We need the main lengthwise member of a 20 t floor cart's welded frame. Two of them lie side by side, centres 960 mm apart, and join the drive end to the caster end. Each fits between two cross beams whose facing sides are 1762.6 mm apart. The beams are 304.8 mm deep and their tops touch the deck's underside, which is our datum. The deck plate is welded along the top, and four cross members meet the inner side.

Outboard, a battery tray starts 103.6 mm from the member's centreline. Cable plugs pass below, from 325 mm under the datum.

Worst case for each: 66 kN m of bending, plus up to 17 kN m of twist from loads on the deck's overhanging sides. The hall is dusty and the floor sometimes wet. Both ends are welded shut against the beams. 120 a year.

Bending and twist together call for a closed section. I take S355 box, 304.8 deep, 203.2 wide and 12.7 mm thick, sawn square to 1762.6 mm. The depth equals the cross beams', so tops and undersides lie flush. Half the width is 101.6 mm, which just clears the battery tray.

With its rounded corners the section modulus is about 986,000 mm³, so 66 kN m gives 67 MPa. The full 17 kN m of twist adds 17,000,000 / (2 x 55,600 x 12.7) = 12 MPa in shear. That is low for S355, and the depth keeps the deck stiff.

Welding closes both ends, so a 10 mm hole in the underside, 100 mm from each end, lets hot air out during welding and water out later. At 120 a year, sawn stock needs no long seams.

The part in build123d (millimetres):

```python
"""Girder. The origin is at its middle, x points up and z runs along it; the deck's underside, the datum, is at x = 152.4."""

from build123d import *

T10 = 9.53
T25 = 25.4
T32 = 31.75
SIDES = (-1, 1)  # left, right
LENGTH = 4000
LIP = 3
END_IN = LENGTH / 2 - LIP - T10
DRIVE_Y = -1200
ROCKER_IN = 230
ROCKER_PLAY = 1.5
BUSH_FLANGE_T = 7.5
PIVOT_IN = ROCKER_IN + T25 + BUSH_FLANGE_T + ROCKER_PLAY
PIVOT_OUT = PIVOT_IN + T32
BOX_H, GIRDER_W, BEAM_W, BOX_WALL, BOX_R = 304.8, 203.2, 152.4, 12.7, 19
WHEEL_BOX = 700
CASTER_Y = END_IN - T25 - BEAM_W - PIVOT_OUT  # the casters' axis, 2714 from the drive wheels'; a pad of 25.4 fills the gap between the last cross beam and the cart's end plate
BEAM_Y = (*[DRIVE_Y + e * (WHEEL_BOX + BEAM_W) / 2 for e in SIDES], *[CASTER_Y + e * (PIVOT_OUT + BEAM_W / 2) for e in SIDES])
GIRDER_L = BEAM_Y[2] - BEAM_Y[1] - BEAM_W
VENT_D = 10


def box_section(width):
    with BuildSketch() as section:
        RectangleRounded(BOX_H, width, BOX_R)
        RectangleRounded(BOX_H - 2 * BOX_WALL, width - 2 * BOX_WALL, BOX_R - BOX_WALL, mode=Mode.SUBTRACT)
    return section.sketch


def underside(depth, spots):
    """Places (y, z) on the lower face of a beam, whose x points up."""
    return [Plane((-depth / 2, y, z), z_dir=(-1, 0, 0)).location for y, z in spots]


GIRDER_VENTS = [(0, s * (GIRDER_L / 2 - 100)) for s in SIDES]

with BuildPart() as girder:
    extrude(box_section(GIRDER_W), GIRDER_L / 2, both=True)
    with Locations(*underside(BOX_H, GIRDER_VENTS)):
        Hole(VENT_D / 2, 2 * BOX_WALL)

result = girder.part
```
